A lathe tool holder hangs at its set height from two nuts on an upright threaded stud. Please design the stud. All heights are from the flat floor of the blind hole that it stands in.

The hole is 9 mm across at the floor, tapped M10 x 1 from 1.5 mm up, and opens at 11 mm in the holder's top face. The stud must seat on the floor, tightened from above with a hand tool to 10 N m, and be secured there.

Both nuts go on from the top. The lower is 5 mm thick and needs at least 20 mm of travel from the top face up. Above it come a washer, 0.3 mm when flat, and an 8 mm lock nut, fully engaged. Nothing may stand above 57 mm.

A dropped holder knocks the lower nut with 200 N, 8.8 mm off the axis. Coolant and chips are usual. We need 20,000 a year.

The travel sets the length: 11 + 20 + 5 + 0.3 + 8 = 44.3 mm at least. I make it 47.5 mm, which gives 23.2 mm of travel.

A 7 mm dog point, 2.5 mm long, seats on the hole's floor. The thread therefore starts 1 mm above the end of the tapping and cannot bind in its run-out. About 7.5 mm of thread engages, and threadlocker secures it.

No stock screw has this length and point with a fine thread. At 20,000 a year, cold forming from 23MnB4 wire pays: point and socket are formed together, the thread is rolled over the whole 45 mm shank, and the stud is hardened and blackened. The 5 mm hexagon socket is 6 mm deep and leaves 2.1 mm from its corners to the outside of the thread. Chamfers of 0.6 mm start the nuts.

The knock bends the stud with 200 × 8.8 = 1,760 N mm, about 27 MPa at the thread's root.

The part in CadQuery (millimetres):

```python
"""Stud."""

import math

import cadquery as cq

STUD_D = 10
STUD_LENGTH = 47.5
STUD_POINT_D = 7
STUD_POINT_LENGTH = 2.5  # it keeps the thread clear of the tap's run-out
STUD_KEY = 5
STUD_SOCKET_DEPTH = 6
STUD_CHAMFER = 0.6

stud = (
    cq.Workplane("XY", origin=(0, 0, STUD_POINT_LENGTH))
    .circle(STUD_D / 2)
    .extrude(STUD_LENGTH - STUD_POINT_LENGTH)
    .edges("%CIRCLE")
    .chamfer(STUD_CHAMFER)
)
point = cq.Workplane("XY").circle(STUD_POINT_D / 2).extrude(STUD_POINT_LENGTH)
socket = (
    cq.Workplane("XY", origin=(0, 0, STUD_LENGTH))
    .polygon(6, STUD_KEY / math.cos(math.pi / 6))
    .extrude(-STUD_SOCKET_DEPTH)
)

result = stud.union(point).cut(socket)
```
